One of the two bearings of a driven wheel sits in this housing, on a fork plate 6 mm thick. Take the plate's inner face as zero and count outward.

The plate has a 52 mm bore. M6 threads stand on a 68 mm circle at 0°, 90° and 180°; there is none at the bottom, where a 43 mm slot opens the bore so that the wheel can drop out. The bearing is sealed, 42 mm outside and 12 mm wide, and stands from 0 to 12.

The opposite bearing takes all endwise load. The fork is welded, so its width varies by a millimetre or two, and this must not load the bearings. The radial load reaches 2,120 N. Inward, 12 mm is free before the tyre; outward, 40 mm.

Wet soil gets everywhere. Quantity: 40 a year.

Since the other bearing locates the wheel, this one must be free to slide. Its seat is therefore a plain 42.01 mm bore right through, with no lip and no circlip. The housing runs from -4 to +16, so the bearing has about 3.5 mm of seat to spare at either end, more than the fork's width can vary.

The outside is a 51.96 mm pilot that fits the plate's bore and carries the radial load, so the screws only hold the housing on. The pilot's edge is chamfered to find the bore. Around the seat the wall is 5 mm thick.

An 84 mm flange, 10 mm thick, lies on the plate's outer face. Its three 6.6 mm holes match the threads and leave the bottom free for the slot.

Pilot and seat are turned in one chucking, because any offset between them would put the two bearings out of line. Aluminium 6061 turns quickly and needs no paint, which would spoil both fits.

The model, in CadQuery:

```python
"""Floating housing."""

from math import cos, radians, sin
import cadquery as cq

M6_HOLE = 6.6
CHEEK_T = 6
BEARING_SEAT = 42.01
HOUSING_D, HOUSING_PILOT, HOUSING_T, HOUSING_PCD, HOUSING_NOSE = 84, 52, 10, 68, 4
HOUSING_SCREWS = (0, 90, 180)
SLIP = 0.04  # play of the pilot in the plate's bore


def polar(r, angle):
    return r * cos(radians(angle)), r * sin(radians(angle))


def housing_blank():
    """The inner face of the cheek, which is the fork plate, lies on z = 0, and z points outward. The bearing floats in a plain bore."""
    pilot, flange, seat, top = (HOUSING_PILOT - SLIP) / 2, HOUSING_D / 2, BEARING_SEAT / 2, CHEEK_T + HOUSING_T
    nose = -HOUSING_NOSE
    profile = [
        (seat + 0.5, nose),
        (pilot - 1, nose),
        (pilot, nose + 1),
        (pilot, CHEEK_T),
        (flange, CHEEK_T),
        (flange, top - 0.5),
        (flange - 0.5, top),
        (seat + 0.5, top),
        (seat, top - 0.5),
        (seat, nose + 0.5),
    ]
    return cq.Workplane("XZ").polyline(profile).close().revolve(360, (0, 0), (0, 1))


screw_holes = (
    cq.Workplane("XY")
    .pushPoints([polar(HOUSING_PCD / 2, a) for a in HOUSING_SCREWS])
    .circle(M6_HOLE / 2)
    .extrude(40, both=True)
)

result = housing_blank().cut(screw_holes)
```
